This is the rear closure of a camera pedestal on a vehicle's deck, 100 a year, and it must keep rain out.

The pedestal is a folded aluminium hat of 1.9 mm sheet, open at the back. Take the middle of its top face as datum. It is 100 mm wide outside, with bends of 3.9 mm outer radius at the top. At the bottom its walls turn outward into feet 1.9 thick; these bends reach from 48 to 52 mm off the middle, and under them the sheet curves up off the deck's gasket. At this end the feet's soles are 80.3 below the top. The closure is never taken off.

A 22 g controller board hangs inside it on four posts with M3 threads, 20 mm to each side and 26 and 56 below the top.

The plate has to close the hat's end and also the two small gaps where the foot bends curve away from the gasket. A plain rectangle 100 mm wide would leave the outer part of those gaps open.

So the outline follows the hat: 100 mm wide, with 3.9 mm corners at the top. At the bottom it spreads into two toes, 1.9 mm high like the feet, that reach 54 mm from the middle. They cover the bends and end 2 mm onto the flat feet. The inner corners have a 2 mm radius, like the bends they follow. The lower edge, 80.3 mm down, lies level with the soles and presses on the gasket.

It is cut flat on the laser from 1.9 mm 5052-H32, equal to the hat's sheet, so the edge weld heats both alike. Four 3.4 mm holes take the board's M3 screws from outside. The screws are bedded in sealant, as rain would otherwise seep in under their heads and through the 0.2 mm of play round them.

CAD program (CadQuery, mm):

```python
"""Pedestal back, drawn lying flat: y points up and z out of the hat. The origin is the middle of the plate's top edge, on its inner face."""

from math import cos, pi, radians, tan
import cadquery as cq

THIN = 1.9
SHEET = 3.04
THIN_R = 2
CLEAR = {2: 2.4, 3: 3.4, 4: 4.5, 5: 5.5, 6: 6.6, 8: 9}
BELT_T = 5
CLEAT_H = 7
HOLE_PITCH = 15
TEETH = 33
PITCH_R = TEETH * HOLE_PITCH / (2 * pi)
ROOT_R = PITCH_R - BELT_T / 2
RUN_Z = CLEAT_H + BELT_T
AXLE_Z = RUN_Z + ROOT_R
SLOPE = 3
HULL_Z = (-45, 113)
DECK_SQUEEZED = 5
DECK_Z = HULL_Z[1] + DECK_SQUEEZED
PED_X = -231
PED_TOP = 302
PED_L = 93
PED_W = 100
PED_TOE = 54
FOOT_SQUEEZED = 2.5
PED_H = PED_TOP - AXLE_Z - (DECK_Z + SHEET + FOOT_SQUEEZED) / cos(radians(SLOPE)) + PED_X * tan(radians(SLOPE))
UNIT_SCREWS = [(y, z) for y in (-20, 20) for z in (-56, -26)]

way = 1

sole = -PED_H - way * (PED_L - THIN) / 2 * tan(radians(SLOPE))
half = [(PED_TOE, sole), (PED_TOE, sole + THIN), (PED_W / 2, sole + THIN), (PED_W / 2, 0)]
inner_corners = cq.selectors.BoxSelector(
    (-PED_W / 2 - 1, sole + THIN / 2, -1),
    (PED_W / 2 + 1, sole + THIN * 3 / 2, THIN + 1),
)

end = (
    cq.Workplane("XY")
    .polyline(half + [(-y, z) for y, z in half[::-1]])
    .close()
    .extrude(THIN)
    .edges("|Z")
    .edges(">Y")
    .fillet(THIN + THIN_R)
    .edges("|Z")
    .edges(inner_corners)
    .fillet(THIN_R)
    .faces(">Z")
    .workplane(origin=(0, 0, 0))
    .pushPoints(UNIT_SCREWS)
    .hole(CLEAR[3])
)

result = end
```
